The core of a pool robot's brush roller.
- Datum: the roller's axis and middle.
- Four brush sleeves, each 50 mm long, slide on side by side. Their bore is 52 mm, with four inner keys 3 mm wide that reach in to 24.2 mm from the axis.
- A sponge ring, 34 mm wide and 48 mm in bore, is stretched on outside them at each end.
- The end caps seat at 134 mm from the middle. Their plugs are 48.9 mm across and 10 mm long, with four notches 6.4 mm wide that are open from 21 mm outward.
- The caps drive the core with up to 1.2 N m, and it drives the brushes.
- Up to 100 N across it, when the robot is set down full of water.
- Flooded with chlorinated water; 20,000 a year.

Everything that this tube must do is the same along its length, so it is a PP extrusion sawn to 268 mm. Four sleeves and two rings fill that exactly.

The outside is 52 mm. Four grooves, 3.2 mm wide and 2 mm deep, take the sleeves' keys. The wall is folded inward round each groove and stays 1.5 mm thick, which lets the profile cool evenly. The folds show inside as ribs 6.2 mm wide, and these fit the notches of the end caps. One feature therefore passes the torque in from the caps and out to the brushes, without glue or screws.

Taken as a plain tube with 100 N at mid-span, it bends with 100 x 268 / 4 = 6,700 N mm. Over 2,900 mm³ that is 2.3 MPa, so a 1.5 mm wall is enough.

The model, in build123d:

```python
"""Roller core."""

from build123d import *

ROLLER_Y = 134
CORE_R = 26
CORE_WALL = 1.5
KEYWAYS = 4


def core_section():
    """The roller's tube; its four grooves key the sleeves outside and the end caps inside."""
    with BuildSketch() as section:
        Circle(CORE_R)
        Circle(CORE_R - CORE_WALL, mode=Mode.SUBTRACT)
        with PolarLocations(CORE_R - 2.2, KEYWAYS):
            Rectangle(2.6, 3.2 + 2 * CORE_WALL)
        with PolarLocations(CORE_R, KEYWAYS):
            Rectangle(4, 3.2, mode=Mode.SUBTRACT)
    return section.face()


with BuildPart() as core:
    extrude(core_section(), ROLLER_Y, both=True)

result = core.part
```
